An infrared obstacle head stands on a drone's roof. It is split crosswise at y -35.5, and the rear half is wanted. In mm: x from the middle line, y rearward from the rotors' centre, z from the floor.

- Front half: glued on; its joint outline is 25.2 x 12.2 with round ends, centred at z 55.5, above half of a round neck 17 across.
- Roof: a well 17.3 across takes the neck, floor at z 45. A 1.4 x 4 screw comes up at (0, -29.5), head at 44.1. The head's lead goes down the middle.
- Circuit board: 15 wide, 0.8 thick, underside at z 52.1, rear end at y -27.4. Hold that end up and down.
- Emitters 4.6 across at z 55.5: one looks rearward from (0, -26.5), two look sideways on the joint.
- Receiver 5 across, upright on the joint at x 0, rising through the top.
- The whole head weighs 4 g; 100,000 a year.

Splitting the head on the line of the side emitters and the receiver lets each half carry half of their openings, so the soldered board goes in with all its parts on. The rear emitter gets a full 4.7 mm hole in the end wall.

The shell is 1 mm thick and tapers from the joint to 23.8 x 11 mm at the rear, with the end's edges rounded 1 mm. That taper is also its draft.

The board's end slides between two ledges below and two keepers above, with 0.05 mm each way, so it needs no screw here. The half neck stands on the well's floor and is hollow for the lead. A block 3.2 mm wide inside it takes the screw: the tip reaches z 48.1 and the pilot runs to 48.9.

ABS glues well and takes a thread-forming screw. At this volume the half is injection moulded.

The model, in build123d:

```python
"""Sensor rear."""

from build123d import *

THICK = 1
DRAFT = 1
FAR = 130  # beyond every piece
UP = (Align.CENTER, Align.CENTER, Align.MIN)
SIDES = (1, -1)
SMALL_PILOT = 1.1
SMALL_BOSS = 3.2
SENSOR_Y, SENSOR_Z, SENSOR_WIDE, SENSOR_HIGH = -35.5, 55.5, 25.2, 12.2
SENSOR_REAR = (-26.3, 23.8, 11)
NECK_D, NECK_FOOT, NECK_SCREW_R, NECK_BOSS_TOP = 17, 45, 6, 48.9
NECK_SCREWS = [(0, SENSOR_Y + side * NECK_SCREW_R) for side in SIDES]
SHROUD_D = 4.6
EYE_D = 5
OBSTACLE_Z = 52.1
OBSTACLE_THICK = 0.8
LEDGE_X = 4
LEDGE_WIDE = 1.2


def outline(points, inset=0):
    anticlockwise = sum(a[0] * b[1] - a[1] * b[0] for a, b in zip(points, [*points[1:], points[0]])) > 0
    with BuildSketch() as sketch:
        with BuildLine():
            Polyline(*(points if anticlockwise else points[::-1]), close=True)
        make_face()
        if inset:
            offset(amount=-inset, kind=Kind.INTERSECTION)
    return sketch.sketch


def disc(d, at=(0, 0)):
    with BuildSketch() as sketch:
        with Locations(at):
            Circle(d / 2)
    return sketch.sketch


def patch(x0, x1, y0, y1):
    return outline([(x0, y0), (x1, y0), (x1, y1), (x0, y1)])


def drafted(sketch, start, end, angle=DRAFT):
    """The sketch, true to size at height start, narrowing by angle toward height end."""
    with BuildPart() as solid:
        for face in sketch.faces():
            extrude(face if face.normal_at().Z > 0 else -face, amount=abs(end - start), taper=angle)
    return Pos(0, 0, start) * (solid.part if end > start else solid.part.mirror(Plane.XY))


def drafted_y(sketch, start, end, angle=DRAFT):
    """The same along Y, for a sketch in x and z."""
    return Rot(90, 0, 0) * drafted(sketch, -start, -end, angle)


def across(points, x0=-FAR, x1=FAR):
    """A side outline of (y, z) points, run from x0 to x1."""
    with BuildPart() as solid:
        extrude(Plane.YZ.offset(x0) * outline(points), amount=x1 - x0, dir=(1, 0, 0))
    return solid.part


def hole(at, d, start, end):
    return drafted(disc(d, at), start, end, 0)


def cut(*tools):
    add(list(tools), mode=Mode.SUBTRACT)


def stadium(wide, high, inset=0):
    with BuildSketch() as sketch:
        with Locations((0, SENSOR_Z)):
            SlotOverall(wide - 2 * inset, high - 2 * inset)
    return sketch.sketch


def sensor_body(end, inset=0, short=0):
    """From the seam to the front or the rear, with its half of the neck."""
    y, wide, high = end
    way = 1 if y > SENSOR_Y else -1
    with BuildPart() as body:
        loft([Plane.XZ.offset(-SENSOR_Y) * stadium(SENSOR_WIDE, SENSOR_HIGH, inset), Plane.XZ.offset(way * short - y) * stadium(wide, high, inset)], ruled=True)
        if way > 0 and not inset:
            fillet(body.faces().sort_by(Axis.Y)[-1].edges(), 1)
        add(hole((0, SENSOR_Y), NECK_D - 2 * inset, NECK_FOOT - inset, SENSOR_Z - 3) & across([(SENSOR_Y, 0), (y, 0), (y, FAR), (SENSOR_Y, FAR)]))
    return body.part


def sensor_ports():
    """The openings in the seam, for the side emitters and the receiver."""
    with BuildPart() as ports:
        with Locations((0, SENSOR_Y, SENSOR_Z)):
            Cylinder(SHROUD_D / 2 + 0.05, SENSOR_WIDE + 2, rotation=(0, 90, 0))
            Cylinder(EYE_D / 2 + 0.1, SENSOR_HIGH / 2 + 1, align=UP)
    return ports.part


def sensor_half(end, short):
    at = NECK_SCREWS[end[0] < SENSOR_Y]
    way = 1 if at[1] > SENSOR_Y else -1
    with BuildPart() as half:
        add(sensor_body(end))
        cut(sensor_body(end, THICK, short))
        add(drafted_y(patch(-SMALL_BOSS / 2, SMALL_BOSS / 2, NECK_FOOT, NECK_BOSS_TOP), SENSOR_Y + way * (NECK_D / 2 - 0.6), at[1] - way * 1.7, 0))
        cut(hole(at, SMALL_PILOT, NECK_FOOT, NECK_BOSS_TOP))
        cut(sensor_ports())
    return half.part


def board_ledges(root, tip):
    """Two ribs under one end of the obstacle board."""
    return [drafted_y(patch(side * LEDGE_X, side * (LEDGE_X + LEDGE_WIDE), OBSTACLE_Z - 1.4, OBSTACLE_Z - 0.05), root, tip, 0) for side in SIDES]


def board_keepers(root, tip):
    """Two ribs that keep it down."""
    high = OBSTACLE_Z + OBSTACLE_THICK + 0.05
    return [drafted_y(patch(side * LEDGE_X, side * (LEDGE_X + LEDGE_WIDE), high, high + 1.2), root, tip, 0) for side in SIDES]


y = SENSOR_REAR[0]
with BuildPart() as rear:
    add(sensor_half(SENSOR_REAR, THICK))
    add([*board_ledges(y - THICK / 2, y - 3), *board_keepers(y - THICK / 2, y - 3)])
    cut(drafted_y(disc(SHROUD_D + 0.1, (0, SENSOR_Z)), y, y - THICK, 0))  # rear emitter

result = rear.part
```
